Five joints in a switch mechanism, sliding in slots or turning in eyes, are to share one pin, which makes 10,000 pins a year. Each pin stands permanently in a 6.2 mm hole through a 3 mm steel carrier whose back is open to a tool, and from the carrier's face it must guide and retain 3 mm of mating steel: a single plate with an 8.4 mm slot or bore, or two 1.5 mm strips with 9.2 mm openings. The joints are greased and work indoors; the hardest-loaded pin sits on a 42 mm crank and passes on 13 N·m to a slide, through a slot square to the slide's travel. At the ends of the stroke the crank stands 40° from the slot, so its lever is only 32.2 mm, which makes about 400 N across the pin.

At 10,000 a year, one short headed pin for all five joints suits cold heading. C10C is soft enough to be upset, and later to be peened in place. The pin is zinc plated before fitting.

The 8 mm bearing length is 3.3 mm, so 3 mm of mating steel keeps 0.3 mm of end play. The head is 13 mm across and overlaps even the 9.2 mm openings by 1.9 mm a side, so no separate washer or clip is needed.

A 6 mm tail passes through the carrier and is peened to 8.5 mm behind it. The step from 8 to 6 mm seats on the carrier's face, so peening cannot pinch the mating part.

The load acts about 1.65 mm above that step. 400 N x 1.65 mm = 0.66 N·m, or about 31 MPa in the tail.

CAD program (FreeCAD, mm):

```python
"""Guide pin."""

import FreeCAD as App
import Part
from FreeCAD import Vector

PLATE = 3
PIN = 8
TAIL = 6
PEEN = (8.5, 1.5)
SHOULDER = 3.3
STAKED = [PEEN, (TAIL, PLATE)]
GUIDE_PIN_STEPS = -PLATE - PEEN[1], [*STAKED, (PIN, SHOULDER), (13, 2)]


def turned(z, steps):
    """A round piece from z upward, each step as (diameter, length)."""
    cylinders = []
    for d, length in steps:
        cylinders.append(Part.makeCylinder(d / 2, length, Vector(0, 0, z)))
        z += length
    return cylinders[0].multiFuse(cylinders[1:]).removeSplitter()


result = turned(*GUIDE_PIN_STEPS)
Part.show(result)
```
